A raised floor carries the live parts of a switch box and earths the load. Positions are (across, back) from the middle of the front wall's outside; heights are from the box's underside.

- Top face at 41. Four live studs below reach 23.5, at (-39, 60), (-13, 100), (13, 60) and (39, 126); the plastic barriers between them reach 27.5. At 600 V, live metal needs 25.4 to earthed metal.
- Side walls are 251 apart, with M4 screws through them at 44, 198 and 295 back, 10 up. Their welded flanges are 3 high.
- Four cables rise in front of 68 back, within 105 of the middle.
- M5 threads: (-53, 85), (-9, 119), (1, 85), (45, 119), (55, 85), (99, 119), (-31, 222), (23, 222), (77, 222), (-85, 90), (±106, 78).
- 5 mm pegs: (-31, 290), (23, 290), (77, 290), (-85, 158).
- An earth lug, 15 wide and lying from 233 to 261.5 back, on an M5 at (-85, 240); it must not turn, and needs bare metal.
- A jammed switch pulls 610 N on one pair of the threads between 85 and 119 back.

3,000 a year.

The part is mostly holes and threads in a plate that must conduct. Galvanised sheet stays bare, so the earth lug and the side screws need no masking. It is 3 mm thick, punched on a turret and bent twice into a table 250 mm wide, 0.5 mm clear of each wall.

The legs end 3.5 mm up, just above the walls' flanges, and six M4 screws hold them.

Thirteen M5 threads would mean as many nuts out of reach below. The turret draws collars instead, which give 5 mm of thread. Each screw of a jammed pair then carries about 305 N over six turns. The collars hang to 36 mm, clear of the barriers. But the bare pan is too near the live studs: 14.5 mm above two of them, and 12.7 mm from a collar to the one at (39, 126), where 25.4 is needed. So two 5 mm holes, at (-58, 110) and (103, 98), hang a 1.5 mm polycarbonate sheet on plastic rivets and 5.5 mm spacers: underside 31 up, from 50 to 150 back and from -65 to 110 across, behind the rising cables. With 6 mm allowed round each stud for its nut, the shortest way from live metal to the pan is past the sheet's rear edge: 19.5 to the edge, 1.5 up it and 5.5 to the pan, 26.5 mm in all. The sheet is riveted on before the pan goes into the box.

Two half-sheared pips, 1.5 mm high and 15.4 apart, keep the lug from turning. A wide notch in the front edge, with 6 mm corners, lets the cables up.

The model, in build123d:

```python
"""Pan."""

from build123d import *

SHEET = 1.5
LEVER = 3
COLLAR = {4: 1.5, 5: 2}  # height of an extruded, tapped collar by its thread
WIDTH = 254
PAN_Z, PAN_FRONT, PAN_CORNER, PAN_SCREW_Z, PAN_SCREWS_Y = 41, 68, 6, 10, (44, 198, 295)
PAN_GAP, PAN_FOOT = 0.5, 3.5  # the legs end 0.5 above the flanges of the side walls
POLE_PITCH = 54
POLES = [23 + i * POLE_PITCH for i in (-1, 0, 1)]
HEAD_Y = 102
HEAD_SCREWS = ((-22, -17), (22, 17))
TERMINAL = 47
FUSE_LENGTH = 127
FERRULE = 16
LUG_W = 15
LUG_BARREL = (10.5, 21.5)
CLIP_Y = HEAD_Y + TERMINAL
LOAD_Y = CLIP_Y + FUSE_LENGTH - FERRULE
NEUTRAL_AT, GROUND_AT = (-85, 128), (-85, 240)
BLOCKS = [*[(x, LOAD_Y) for x in POLES], NEUTRAL_AT]
BLOCK_SCREW = -38
BLOCK_PEG = 30
DIMPLE_D, DIMPLE_H = 6, 1.5
SHIELD_SCREWS = [(x, 78) for x in (-106, 106)]
INSULATION_RIVETS = ((-58, 110), (103, 98))  # they hang an insulating sheet between the pan and the live studs
UP = (Align.CENTER, Align.CENTER, Align.MIN)
DOWN = (Align.CENTER, Align.CENTER, Align.MAX)


def bent(t, *points, radius=None):
    """Section of a bent sheet from the corners of its middle line; the inside radius is t unless given."""
    with BuildLine() as middle:
        FilletPolyline(*points, radius=radius or 1.5 * t)
    skin = middle.wire().offset_2d(t / 2, side=Side.LEFT, closed=False)
    other = middle.wire().offset_2d(t / 2, side=Side.RIGHT, closed=False)
    ends = [Edge.make_line(skin @ u, min(other @ 0, other @ 1, key=lambda p: (p - skin @ u).length)) for u in (0, 1)]
    face = Face(Wire([*skin.edges(), *other.edges(), *ends]))
    return face if face.normal_at().Z > 0 else -face


def both_sides(*points):
    return [*[(-x, y) for x, y in reversed(points)], *points]


def collar(thread_d, t):
    """Extruded from a plate's face at z = 0, through its thickness and on toward -z."""
    with BuildPart() as neck:
        Cylinder((thread_d + t) / 2, t + COLLAR[thread_d], align=DOWN)
    return neck.part


def pan_threads():
    return [*[(x + dx, HEAD_Y + dy) for x in POLES for dx, dy in HEAD_SCREWS], *[(x, y + BLOCK_SCREW) for x, y in BLOCKS], GROUND_AT,
            *SHIELD_SCREWS]


LUG_SCREW_Y = sum(LUG_BARREL) / 2

half, top = WIDTH / 2 - SHEET - PAN_GAP - LEVER / 2, PAN_Z - LEVER / 2
front, rear = PAN_SCREWS_Y[0] - 8, PAN_SCREWS_Y[-1] + 8
with BuildPart() as pan:
    with BuildSketch(Plane.XZ.offset(-front)):
        add(bent(LEVER, *both_sides((half, top), (half, PAN_FOOT))))
    extrude(amount=front - rear)
    with BuildSketch(Plane.XY.offset(PAN_Z)):
        with Locations((0, front)):
            RectangleRounded(2 * half - 30, 2 * (PAN_FRONT - front), PAN_CORNER)  # the leads come up here
        with Locations(*[(x, y + BLOCK_PEG) for x, y in BLOCKS]):
            Circle(2.7)
        with Locations(*INSULATION_RIVETS):
            Circle(2.5)
    extrude(amount=-LEVER, mode=Mode.SUBTRACT)
    with Locations(*[(x, y, PAN_Z) for x, y in pan_threads()]):
        add(collar(5, LEVER))
        Hole(5 / 2)
    with Locations(*[(GROUND_AT[0] + way * (LUG_W + DIMPLE_D + 0.4) / 2, GROUND_AT[1] + LUG_SCREW_Y, PAN_Z) for way in (-1, 1)]):
        Cylinder(DIMPLE_D / 2, DIMPLE_H, align=UP)  # half shears keep the earth lug from turning
        with Locations((0, 0, -LEVER)):
            Cylinder(DIMPLE_D / 2, DIMPLE_H, align=UP, mode=Mode.SUBTRACT)
    with Locations(*[Location((way * (half + LEVER / 2), y, PAN_SCREW_Z), (0, 90 * way, 0)) for way in (-1, 1) for y in PAN_SCREWS_Y]):
        add(collar(4, LEVER))
        Hole(4 / 2, 2 * LEVER)

result = pan.part
```
